This turning part joins a truck wheel's tyre rim and ring gear to the bearing that locates the wheel. Along the axis from the tread's middle toward the motor, the ring gear seats at -8 with a 151.04 mm js6 spigot reaching -4 and six M6 threads on a 178 mm circle; the rim, bore 196 mm H7, seats at 2 with six M8 screws on the same circle, 30° from the others and reaching to -7.5, and its lugs leave 164 mm free; the bearing, 150 mm outside and 16 mm wide, lies at 22 to 38 and is inserted from the ring gear's side. Fixed parts inside are up to 128 mm across. The bearing carries up to 11 kN radially and 2,940 N axially either way, and the drive 335 N m; 1,000 a year, used indoors.

Three registers must run true to each other, so spigot, register and bearing seat are turned in one holding on a ductile iron sand casting.

- The bearing's outer ring turns with the hub under a fixed load and would creep if loose. Its seat is 149.96 mm, nominally 0.04 mm tight.
- The 151 mm mouth takes the ring gear's spigot and lets the 150 mm bearing through.
- A 3 mm lip, bored 143 mm, stops the bearing on the far side: 2,940 / (π × 150 × 3) = 2 MPa in shear. A circlip in a 155 mm groove holds it from the other.
- The body is 161 mm, inside the rim's lugs. That leaves 5.5 mm around the bearing and 3 mm at the groove.
- The flange is 10 mm thick, so each M8 screw has 9.5 mm of thread. M6 clearance holes alternate with these threads.

CAD program (FreeCAD, mm):

```python
"""Wheel hub. Its flange carries the ring gear on one side and the rim on the other; the bearing is pressed against its lip and kept by a circlip."""

import FreeCAD as App
import Part
from FreeCAD import Vector
from math import cos, radians, sin

CLEAR = {4: 4.5, 5: 5.5, 6: 6.6, 8: 9}
WHEEL_BEARING = (120, 150, 16)
WHEEL_BEARING_Z = 22
HUB_D, HUB_Z, HUB_MOUTH_D, HUB_LIP_D, HUB_FLANGE_D, HUB_FLANGE_Z = 161, (-8, 41), 151, 143, 196, 2
RIM_PRESS = 0.02
HUB_BORE, HUB_SPIGOT_D, HUB_SHOULDER = WHEEL_BEARING[1] - 0.04, HUB_FLANGE_D + RIM_PRESS, WHEEL_BEARING_Z + WHEEL_BEARING[2]
WHEEL_CLIP, WHEEL_GROOVE_Z = (155, 8.8, 4), (WHEEL_BEARING_Z - 4.15, WHEEL_BEARING_Z)  # DIN 472 150x4: groove, width, thickness
WHEEL_SCREW_R, WHEEL_SCREWS = 89, 6
HUB_OUTSIDE = [(HUB_SPIGOT_D, HUB_Z[0], 0.5), (HUB_SPIGOT_D, HUB_FLANGE_Z, 1), (HUB_D, HUB_FLANGE_Z, 1), (HUB_D, HUB_Z[1], 0.5)]
HUB_INSIDE = [(HUB_MOUTH_D, HUB_Z[0], 1), (HUB_MOUTH_D, WHEEL_BEARING_Z - 1), (HUB_BORE, WHEEL_BEARING_Z + 1), (HUB_BORE, HUB_SHOULDER), (HUB_LIP_D, HUB_SHOULDER),
              (HUB_LIP_D, HUB_Z[1], 0.5)]


def polar(r, angle):
    return r * cos(radians(angle)), r * sin(radians(angle))


def places(r, angles):
    return [polar(r, a) for a in angles]


RING_BOLTS, TYRE_BOLTS = (places(WHEEL_SCREW_R, [(k + half) * 360 / WHEEL_SCREWS for k in range(WHEEL_SCREWS)]) for half in (0, 0.5))


def chamfered(outline):
    """The corners (diameter, z) of a closed turned outline, each chamfer replaced by its two ends."""
    corners = []
    for before, here, after in zip(outline[-1:] + outline, outline, outline[1:] + outline):
        if len(here) == 2:
            corners.append(here)
            continue
        for other in (before, after):
            way = Vector((other[0] - here[0]) / 2, 0, other[1] - here[1]).normalize() * here[2]
            corners.append((here[0] + 2 * way.x, here[1] + way.z))
    return corners


def half_section(outside, inside):
    """The face to revolve about z. Both outlines run toward +z."""
    points = [Vector(d / 2, 0, z) for d, z in chamfered(outside + inside[::-1])]
    return Part.Face(Part.makePolygon(points + points[:1]))


hub = half_section(HUB_OUTSIDE, HUB_INSIDE).revolve(Vector(0, 0, 0), Vector(0, 0, 1), 360)
hub = hub.cut(Part.makeCylinder(WHEEL_CLIP[0] / 2, WHEEL_GROOVE_Z[1] - WHEEL_GROOVE_Z[0], Vector(0, 0, WHEEL_GROOVE_Z[0])))
holes = []
for bolts, d in ((RING_BOLTS, CLEAR[6]), (TYRE_BOLTS, 8)):
    for x, y in bolts:
        holes.append(Part.makeCylinder(d / 2, HUB_Z[1] - HUB_Z[0] + 2, Vector(x, y, HUB_Z[0] - 1)))
hub = hub.cut(holes)

result = hub.removeSplitter()
Part.show(result)
```
